Two guide rods must move as one. Design the crossbar that joins them and takes the drive's thrust: 1,200 N along the rods, reversing seven times a second. Datum: midway between the rods, at the height of their axes.
- Rods: Ø16 at x±52.5. Each has a notch cut from below up to -2.5, 18.05 wide along the rod, with an upright M6 thread in its middle. Screws M6x16 go in from below.
- Drive pin: pressed 13 mm deep into a Ø10 hole at x25, from a face at -5, pointing down. The push rod swings below that face and needs x±38 free.
- Housing: roof at +9.5, side walls at x±62.

The rods' bushes sit in the aluminium housing with 0.05 mm of play, and the housing may run 60 °C above assembly temperature. 400 a year.

Heat decides the material. A steel bar would fall behind the housing by 105 x 11.6e-6 x 60 = 0.07 mm and jam rods that have 0.05 mm of play. Aluminium keeps pace, and 7075-T6 has the strength for a pressed pin.

The bar is milled from flat stock, 118 x 18. A tab at each end, 7 mm thick, lies in the rod's notch. The 18 mm width fits the notch with 0.05 mm of play, so its flanks can take the thrust; the screws pass through 6.6 mm holes and hold the tab up against the rod.

Between the tabs the bar is 13 mm high, the pin's full seat, with its underside at -5 to clear the push rod. The nearer rod takes 1,200 x 77.5 / 105 = 886 N. That bends the bar at the pin hole with 24 N m, or 42 MPa.

CAD program (FreeCAD, mm):

```python
"""Yoke. Aluminium, so that it spreads the rods as much as the warm housing spreads their bushes.

Heights count from the housing's underside: the rods' axes, the brief's datum, lie at 47.5.
"""

import FreeCAD as App
import Part
from FreeCAD import Vector

LEAD_IN = 0.5
ROD_X = 52.5
LINK_FLOAT = 0.5
ROCKER_TOP = 28
PUSH_ROD_T = 12
YOKE_T = 13
PIN_D = 10
PIN_FLANGE_T = 1
PUSH_ROD_Z = ROCKER_TOP + PIN_FLANGE_T
YOKE_Z = PUSH_ROD_Z + PUSH_ROD_T + LINK_FLOAT + PIN_FLANGE_T
YOKE_PIN = (25, 88.7)  # in the middle of its travel
YOKE_L = 118
YOKE_W = 18
YOKE_CORNER = 2
YOKE_SPAN = 76
YOKE_STEP_X = 44
TAB_Z = 38
NOTCH_Z = 45
YOKE_HOLE_D = 6.6


def bore(shape, d, z0, z1, at=((0, 0),)):
    return shape.cut([Part.makeCylinder(d / 2, z1 - z0, Vector(x, y, z0)) for x, y in at])


def rims(shape, d, height):
    """The round edges of that diameter at that height."""
    return [
        e for e in shape.Edges
        if isinstance(e.Curve, Part.Circle)
        and abs(2 * e.Curve.Radius - d) < 1e-3
        and abs(e.Curve.Center.z - height) < 1e-3
    ]


def span(x0, x1, z0, z1):
    """A rectangle between its four sides."""
    y = -YOKE_W
    corners = [Vector(x0, y, z0), Vector(x1, y, z0), Vector(x1, y, z1), Vector(x0, y, z1)]
    return Part.Face(Part.makePolygon(corners + corners[:1]))


def yoke_outline(z):
    x, y, c = YOKE_L / 2, YOKE_W / 2, YOKE_CORNER
    points = [
        Vector(-x + c, -y, z),
        Vector(x - c, -y, z),
        Vector(x, -y + c, z),
        Vector(x, y - c, z),
        Vector(x - c, y, z),
        Vector(-x + c, y, z),
        Vector(-x, y - c, z),
        Vector(-x, -y + c, z),
    ]
    return Part.Face(Part.makePolygon(points + points[:1]))


top = YOKE_Z + YOKE_T
yoke = yoke_outline(TAB_Z).extrude(Vector(0, 0, top - TAB_Z))
# Room for the push rod below, and a tab at each end that lies in a rod's notch
room = [
    span(-YOKE_SPAN / 2, YOKE_SPAN / 2, TAB_Z, YOKE_Z),
    span(-YOKE_L / 2, -YOKE_STEP_X, NOTCH_Z, top),
    span(YOKE_STEP_X, YOKE_L / 2, NOTCH_Z, top),
]
yoke = yoke.cut([face.extrude(Vector(0, 2 * YOKE_W, 0)) for face in room])
yoke = bore(yoke, YOKE_HOLE_D, TAB_Z, top, [(-ROD_X, 0), (ROD_X, 0)])
yoke = bore(yoke, PIN_D, TAB_Z, top, [(YOKE_PIN[0], 0)]).removeSplitter()
yoke = yoke.makeChamfer(LEAD_IN, rims(yoke, PIN_D, YOKE_Z))

result = yoke
Part.show(result)
```
